- Holds the lens barrels of a plate reader in line: one plate on the chamber's roof, one below the microplate.
- Datum: left fixing screw, x along the plate. Both places have M3 threads at x = 0 and 56.
- Barrel axes: x = 17 and 39. The lower place uses both, the upper only x = 17.
- Each barrel has a 14 mm body and a 7 mm long nose with an M10 x 0.75 thread, which starts 1.3 mm from the shoulder.
- Upper place: the barrel's shoulder rests on the plate, and the plate on a 3 mm roof. The nose must end flush with the roof's underside.
- Room: 72 mm long and 24 mm wide in the roof's insulation. Below, a carriage passes 11.5 mm from the row of axes.
- Load: the barrels' weight and the pull of their fibres. Stray light matters; up to 50 °C.
- 2,000 a year.

Both read heads have the same screw spacing, so one flat plate serves above and below. In the upper place its second barrel hole stays empty over the solid roof. At 2,000 a year I laser-cut it from 5052 sheet and tap it in a jig. Black anodising keeps reflections down beside the lenses.

- **Thickness:** 4 mm. With the 3 mm roof it takes up the nose's 7 mm exactly, so the lens ends flush. It leaves 4 - 1.3 = 2.7 mm of engaged thread, or 3.6 turns, enough for a light barrel.
- **Outline:** 68 x 20 mm with 3 mm corners. It fits the insulation's window with 2 mm to spare all round, and its edge stays 1.5 mm clear of the passing carriage.
- **Holes:** two M10 x 0.75 threads 22 mm apart, which leaves 8 mm between the barrel bodies. The 3.6 mm screw holes let the plate shift slightly while the heads are lined up.

CAD program (CadQuery, mm):

```python
"""Head plate, drawn at its lower place in the plate reader: the left fixing screw is at x = 250, y = 124, and the underside at z = 89."""

import cadquery as cq

TOP_HEAD, BOTTOM_HEAD, HEAD_POSTS, HEAD_Z = (267, 124), (289, 124), [(250, 124), (306, 124)], (89, 93)
NOSE_D = 10

length = HEAD_POSTS[1][0] - HEAD_POSTS[0][0] + 2 * 6
thickness = HEAD_Z[1] - HEAD_Z[0]
centre = ((HEAD_POSTS[0][0] + HEAD_POSTS[1][0]) / 2, TOP_HEAD[1])

plate = (
    cq.Workplane("XY", origin=(*centre, HEAD_Z[0]))
    .rect(length, 20)
    .extrude(thickness)
    .edges("|Z")
    .fillet(3)
)

post_holes = cq.Workplane("XY", origin=(0, 0, HEAD_Z[0])).pushPoints(HEAD_POSTS).circle(3.6 / 2).extrude(thickness)
nose_holes = (
    cq.Workplane("XY", origin=(0, 0, HEAD_Z[0]))
    .pushPoints([TOP_HEAD, BOTTOM_HEAD])
    .circle(NOSE_D / 2)
    .extrude(thickness)
)

result = plate.cut(post_holes).cut(nose_holes)
```
